At the rear left corner of an instrument's measuring chamber, one upright joins the frame and the surrounding panels; it is in view, and 40 are needed a year. Measured from its outer front bottom corner (x inward, y back, z up), a steel bar ends at x 9, is 12 mm high from z 0 and has an M4 thread in its end at y 9, z 6, while the roof plate's underside is at z 340 with a 5.5 mm hole at x 8, y 9. A 1.5 mm back panel has its front at y 0, its edge at x 9.3 and screws at x 13, z 41, 179 and 317; a clear pane lies flat on x 0 with screws at y 9, z 66 and 286; a cover flange meets the rear at y 17 with M3 screws at x 4, z 96 and 266. It may reach in to x 25, and must bear a 30 N push from a hand.

Five neighbours meet this post on five faces, so it is a solid bar with threads where they are needed. I mill it from 6061, 18 × 17 mm and 340 mm long, and anodise it because it shows. A 30 N push at mid-height gives 30 × 340/4 = 2.6 N m, under 5 MPa.

A 1.5 mm rebate in the front, 9 mm in from the outer face, lets the back panel lie flush. At the foot, a notch 9 mm wide and 12 mm high fits over the bar's end, leaving a 9 mm leg outside it. One M4 screw goes through that leg; it is countersunk, since the pane must lie flat over it.

The roof plate is held by M5, 12 mm deep. Panel, pane and cover use M3 threads 8 mm deep, which aluminium of this thickness takes without inserts.

CAD program (CadQuery, mm):

```python
"""Left post."""

import cadquery as cq

PITCH = {3: 0.5, 4: 0.7, 5: 0.8, 6: 1, 8: 1.25, 10: 1.5}
CLEARANCE = {3: 3.4, 4: 4.5, 5: 5.5, 6: 6.6, 10: 11}
SHEET = 1.5
SEAM_Y = 195
BAR_X = 105
BAR_Z = 134
PLATE_T = 12
HEAD_Z = 474
CHAMBER_X, POST_X, POST_IN, PANEL_Y = 114, BAR_X, 96, 178
POST_Y = 187
POST_TOP_X = 106
POST_REAR_X = 110
POST_REAR_ZS = (230, 400)
PANEL_SCREW_X = 101
PANEL_SCREW_ZS = (175, 313, 451)
PANE_POST_ZS = (200, 420)


def tapped(body, face, points, size, depth):
    """A blind thread, drilled three pitches deeper."""
    return (
        body.copyWorkplane(face)
        .pushPoints(points)
        .hole(size, depth)
        .pushPoints(points)
        .hole(size - PITCH[size], depth + 3 * PITCH[size])
    )


length, deep = HEAD_Z - BAR_Z, SEAM_Y - PANEL_Y
x = lambda cabinet: CHAMBER_X - cabinet
mid = POST_Y - PANEL_Y

top = cq.Workplane("XY", origin=(0, 0, length))
front = cq.Workplane("XZ", origin=(0, SHEET, 0))
back = cq.Workplane("ZX", origin=(0, deep, 0))
left = cq.Workplane("ZY")

bar = (
    cq.Workplane("XY")
    .polyline([
        (0, 0),
        (x(POST_X), 0),
        (x(POST_X), SHEET),
        (x(POST_IN), SHEET),
        (x(POST_IN), deep),
        (0, deep),
    ])
    .close()
    .extrude(length)
)
bar = bar.cut(
    cq.Workplane("XY")
    .moveTo(x(POST_X), 0)
    .rect(POST_X - POST_IN, deep, centered=False)
    .extrude(PLATE_T)
)
bar = (
    bar.copyWorkplane(left)
    .pushPoints([(PLATE_T / 2, mid)])
    .cskHole(CLEARANCE[4], 2.24 * 4, 90, CHAMBER_X - POST_X)
)
bar = tapped(bar, top, [(x(POST_TOP_X), mid)], 5, 12)
bar = tapped(bar, front, [(x(PANEL_SCREW_X), z - BAR_Z) for z in PANEL_SCREW_ZS], 3, 8)
bar = tapped(bar, back, [(z - BAR_Z, x(POST_REAR_X)) for z in POST_REAR_ZS], 3, 8)
bar = tapped(bar, left, [(z - BAR_Z, mid) for z in PANE_POST_ZS], 3, 8)

result = bar
```
